We need the fixed outer body of a robot joint reducer, 3,000 a year. Heights count from the reducer's arm-side face.

- Robot wall: its face meets you at height 10, with a 190 H7 bore below that and twelve M8 on a 206 mm circle. A 1.5 mm O-ring must seal the bore beyond its 1 mm lead-in. Other housings pilot on 190 H7 above the bolting face, up to height 41. The unit must be pushed off its fit for service.
- Two bearing rings, 182.03 mm across and 20 wide, press towards each other against faces at 32.5 and 54.5.
- A 182 mm lip seal fills 4.5 to 12.5.
- Forty loose 6 mm pins stand between the rings on a 153 mm circle. Discs sweeping 153 mm pass through before the pins go in.

The arm turns at height 3.5. Stay within 245 mm across and below 88. Shock torque is 3,920 Nm, tilting moment 2,156 Nm.

The pins press on this part's own steel, so I use 42CrMo4, quenched and tempered to 30 HRC. A forged ring saves boring out a solid billet. It is turned and ground, and the pin grooves are form ground last, from the finished bearing seats.

A land of 153.6 mm bore separates the two 182 mm seats. Its ends are the rings' shoulders, and the discs pass it with 0.3 mm to spare all round. The forty grooves are open to the bore, so pins slide in from the end.

The flange is 222 mm across and 17 mm thick, with 9 mm bolt holes and two M8 jacking threads. Round the upper seat the wall is 3.7 mm.

The O-ring groove has a 187.7 mm floor, which leaves 1.15 mm for the 1.5 mm cord, a squeeze of 23 %. It starts 1.1 mm from the flange, past the lead-in. Above height 41 the body drops to 189.4 mm, so only the pilot needs its fit.

CAD program (FreeCAD, mm):

```python
"""Case."""

import math

import FreeCAD as App
import Part
from FreeCAD import Vector

LEAD = 0.5  # chamfer on bores, spigots and edges
FLANGE_D = 222
FLANGE_Z0 = 10
FLANGE_Z1 = 27
FLANGE_ROOT = 1  # fillet between flange and body
SPIGOT_D = 190  # h7 pilots for the robot's housings, on both sides of the flange
BAND_Z = 41  # end of the upper pilot
BODY_D = 189.4
CASE_Z0 = 4.5  # end of the lower pilot, 1 mm clear of the turning arm
CASE_Z1 = 75
CASE_EDGE = 0.8
BOLT_CIRCLE = 206
BOLTS = 12
BOLT_D = 9  # ISO 273 clearance holes for M8
BOLT_SINK = 11
JACK_M = 8  # two jacking threads, halfway between bolt holes
JACK_SINK = 9.4
JACK_ANGLE = 180 / BOLTS
O_RING_D = 187.7  # floor of the groove; the 190 H7 bore squeezes the ring by 23 %
O_GROOVE_W = 1.9
O_GROOVE_LAND = 1.1  # between flange and groove, so that the ring seals beyond the bore's lead-in of 1 x 20 degrees
O_LAND_D = 189.8
MID_Z = 43.5  # between the two discs
PINS = 40
PIN_D = 6
PIN_CIRCLE = 153
PIN_RING_W = 22  # the grooved land of the case
PIN_RING_BORE = 153.6
SEAT_D = 182
RING_Z0, RING_Z1 = MID_Z - PIN_RING_W / 2, MID_Z + PIN_RING_W / 2
O_GROOVE_Z0, O_GROOVE_Z1 = FLANGE_Z0 - O_GROOVE_LAND - O_GROOVE_W, FLANGE_Z0 - O_GROOVE_LAND


def section(points):
    """Half a turned piece, ready to revolve about z."""
    edges = []
    for a, b in zip(points, points[1:] + points[:1]):
        start, end = Vector(a[0], 0, a[1]), Vector(b[0], 0, b[1])
        if len(b) > 2:
            chord = end - start
            sagitta = b[2] - math.sqrt(b[2] ** 2 - chord.Length ** 2 / 4)
            middle = (start + end) * 0.5 + Vector(-chord.z, 0, chord.x).normalize() * sagitta
            edges.append(Part.Arc(start, middle, end).toShape())
        else:
            edges.append(Part.LineSegment(start, end).toShape())
    return Part.Face(Part.Wire(edges))


def polar(shape, count, start=0):
    """Copies of a shape, evenly spaced about z."""
    return [shape.rotated(Vector(0, 0, 0), Vector(0, 0, 1), start + i * 360 / count) for i in range(count)]


def countersunk(d, sink):
    """Cutter for a hole through the flange with a 90 degree countersink, on the bolt circle."""
    depth = (sink - d) / 2
    hole = Part.makeCylinder(d / 2, FLANGE_Z1, Vector(BOLT_CIRCLE / 2, 0, 0))
    cone = Part.makeCone(d / 2, sink / 2, depth, Vector(BOLT_CIRCLE / 2, 0, FLANGE_Z1 - depth))
    return hole.fuse(cone)


flange, spigot, body, seat, land = (d / 2 for d in (FLANGE_D, SPIGOT_D, BODY_D, SEAT_D, PIN_RING_BORE))
case = section([
    (seat + LEAD, CASE_Z0), (spigot - LEAD, CASE_Z0), (spigot, CASE_Z0 + LEAD), (spigot, O_GROOVE_Z0),
    (O_RING_D / 2, O_GROOVE_Z0), (O_RING_D / 2, O_GROOVE_Z1), (O_LAND_D / 2, O_GROOVE_Z1), (O_LAND_D / 2, FLANGE_Z0),
    (flange - LEAD, FLANGE_Z0), (flange, FLANGE_Z0 + LEAD), (flange, FLANGE_Z1 - LEAD), (flange - LEAD, FLANGE_Z1),
    (spigot + FLANGE_ROOT, FLANGE_Z1), (spigot, FLANGE_Z1 + FLANGE_ROOT, FLANGE_ROOT),
    (spigot, BAND_Z - (spigot - body)), (body, BAND_Z), (body, CASE_Z1 - CASE_EDGE), (body - CASE_EDGE, CASE_Z1),
    (seat + LEAD, CASE_Z1), (seat, CASE_Z1 - LEAD), (seat, RING_Z1), (land, RING_Z1),
    (land, RING_Z0), (seat, RING_Z0), (seat, CASE_Z0 + LEAD)]).revolve(Vector(0, 0, 0), Vector(0, 0, 1), 360)

pin = Part.makeCylinder(PIN_D / 2, PIN_RING_W, Vector(PIN_CIRCLE / 2, 0, RING_Z0))
case = case.cut(polar(pin, PINS))  # pin grooves
case = case.cut(polar(countersunk(BOLT_D, BOLT_SINK), BOLTS))
case = case.cut(polar(countersunk(JACK_M, JACK_SINK), 2, JACK_ANGLE))

result = case
Part.show(result)
```
